Cables, with plugs that need a 12 mm way, must pass through the middle of a robot joint without touching its motor shaft, which spins at 3,030 rpm. The tube that protects them turns with the joint's slow output hub and also carries the output's encoder ring. From the hub's outer face, in mm: the hub's bore is 16 and runs from 0 to 9.5; the motor shaft, 16 inside, runs from 10 to 106.2; a bearing of 15 bore sits from 106.5 to 110.5; the encoder ring, 3.4 thick with an M14 × 0.5 thread, must start at 111.2; a fixed circuit board with a 15 hole lies from 116 to 117.6. The tube goes in from the hub's outer side. The only load is the pull of the cables. 36 are needed a year.

The tube has 12 mm inside for the plugs and 16 mm outside within the spinning shaft, so everything happens in 2 mm of radius. It is turned from drawn 6061 tube.

A 16.04 mm seat is pressed into the hub up to a 19 mm flange, which sets the depth. The seat ends flush with the hub at 9.5 mm, 0.5 mm short of the shaft. From there the body is 14.99 mm: 0.5 mm clear of the shaft all round, and an easy fit in the far bearing, which steadies the free end.

Beyond the bearing, a shoulder at 111.2 mm locates the encoder ring, which is screwed onto the M14 × 0.5 thread and can be taken off again. The tube ends at 117.5 mm, inside the board's hole, so the cables don't rub in that hole. Both ends of the bore are chamfered for the same reason.

CAD program (build123d, mm):

```python
"""Large cable tube. The hub's outer face is at z = 4, and z runs from there toward the circuit board."""

from types import SimpleNamespace
from build123d import *

LARGE = SimpleNamespace(
    name="Large", barrel=118, length=165, neck=110, neck_at=88, neck_out=80, blend=5, wall=5.5,
    seat=96, spigot=18, neck_screw=5, neck_screw_l=16, hub_bore=82, hub_rim=102, hub_face=12,
    cap_seat=110, gear=110, gear_z=(18, 38), gear_circle=102, out_ring=88, out_bore=63, out_thread=12, flex=62, hub_circle=72, wave_z=(14, 26),
    screw=4, screws=12, gear_screw_l=40, hub_screws=16, hub_screw_l=16, hub_pin=(4, 12), seat_end=44, shoulder=49, ring=94, ring_end=64,
    bearing=(25, 37, 7), input_seal=35, brake=(74, 14), brake_plate=32, brake_circle=66, brake_screw=3, brake_screw_l=20,
    motor=85, gap=52, rotor_bore=36, stator_z=(67, 93), cup=92, cup_end=105, post=40, boss=78, web=8,
    board=90, flat=36, lead=2.2, lead_hole=7, lead_r=34, way_r=34, motor_plug=(31, 5.08), coil=28,
    play=0.08, tight=0.04, rated=140, peak=204, speed=180)
TIGHT = 0.02
HUB_PILOT_H = 1.5
TUBE_BORE, TUBE_SEAT, TUBE_FLANGE, TUBE_THREAD, TUBE_END = 12, 16, (19, 1.5), (14, 0.5), 16.5  # an XT30 plug passes the cable tube
TUBE_BEARING = (15, 21, 4)  # 6702: carries the tube's free end, and sits in a holder on the motor shaft's end
OUTPUT_RING_Z = (10.2, 13.6)


def half_section(*corners):
    """The half section of a round piece. A corner is (diameter, z), or (diameter, z, chamfer)."""
    spots, points = [Vector(c[0] / 2, c[1]) for c in corners], []
    for i, (corner, at) in enumerate(zip(corners, spots)):
        beside = spots[i - 1], spots[(i + 1) % len(spots)]
        points += [at + (other - at).normalized() * corner[2] for other in beside] if len(corner) > 2 else [at]
    with BuildSketch(Plane.XZ) as sketch:
        Polygon(*points, align=None)
    return sketch.sketch


j = LARGE

floor, face, shoulder, end = j.hub_face - j.web, j.hub_face + HUB_PILOT_H, j.cup_end + OUTPUT_RING_Z[0], j.cup_end + TUBE_END
(flange, t), seat, body, thread = TUBE_FLANGE, TUBE_SEAT + 2 * TIGHT, TUBE_BEARING[0] - TIGHT / 2, TUBE_THREAD[0]
with BuildPart() as part:
    revolve(half_section((TUBE_BORE, floor - t, 1), (flange, floor - t), (flange, floor), (seat, floor), (seat, face, 0.3), (body, face),
                         (body, shoulder, 0.1), (thread, shoulder), (thread, end, 0.3), (TUBE_BORE, end, 0.4)), Axis.Z)

result = part.part
```
